Oil for the lower end of a grab's cylinder arrives at a steel block high on the barrel and has to be carried down outside it, 12.6 l/min at up to 150 bar. From the barrel's axis and the height of the lower oil hole, which runs straight outward through a wall from 40 to 47.5 mm, the block's socket is centred at 79 mm, faces down and has its mouth 490 mm up; hole and socket are drilled to suit. The piston passes close to the hole's inner end, a nut 112 mm across begins 35 mm below the hole, knocks from scrap are possible, and both joints must be welded; yearly need 280.

Both ends are fixed on one barrel, so a rigid pipe can do the work of a hose and stands knocks better. I use hydraulic tube of S235, 12 × 1.5 mm, which bends and welds readily.

In the 9 mm bore the oil runs at 12.6 l/min / 63.6 mm² = 3.3 m/s. At 150 bar the wall bears 15 × (6² + 4.5²) / (6² − 4.5²) = 54 MPa.

One bend of 20 mm radius is enough. Before it come 18 mm of straight pipe, of which 11.5 mm lie outside the barrel and give room for the weld. The pipe starts 1 mm outside the bore, so the piston cannot touch it. It then runs straight up and ends 8 mm inside the socket.

The part in FreeCAD (millimetres):

```python
"""Barrel pipe.

The origin is the middle of the pipe's inner end, on the oil hole's axis and 41 mm from the barrel's axis.
x points outward and z down, so the pipe climbs toward -z. ROD_PORT_AT (the oil hole) and PIPE_TOP
(the block's middle) are measured down the barrel's axis from the cylinder's upper pin.
"""

import FreeCAD as App
import Part
from FreeCAD import Vector

ROD_PORT_AT = 705
PIPE_D, PIPE_WALL, PIPE_BEND, PIPE_LEG, PIPE_TOP = 12, 1.5, 20, 18, 195
PORT_BLOCK_T = 40
PIPE_SOCKET = 8
PIPE_RUN = ROD_PORT_AT - PIPE_TOP - PORT_BLOCK_T / 2 + PIPE_SOCKET

reach = PIPE_LEG + PIPE_BEND


def ring(center, normal):
    outer = Part.Wire(Part.makeCircle(PIPE_D / 2, center, normal))
    inner = Part.Wire(Part.makeCircle(PIPE_D / 2 - PIPE_WALL, center, normal))
    return Part.makeFace([outer, inner], "Part::FaceMakerBullseye")


leg = ring(Vector(0, 0, 0), Vector(1, 0, 0)).extrude(Vector(PIPE_LEG, 0, 0))
bend = ring(Vector(PIPE_LEG, 0, 0), Vector(1, 0, 0)).revolve(
    Vector(PIPE_LEG, 0, -PIPE_BEND), Vector(0, 1, 0), 90
)
run = ring(Vector(reach, 0, -PIPE_BEND), Vector(0, 0, -1)).extrude(
    Vector(0, 0, PIPE_BEND - PIPE_RUN)
)
pipe = leg.multiFuse([bend, run]).removeSplitter()

result = pipe
Part.show(result)
```
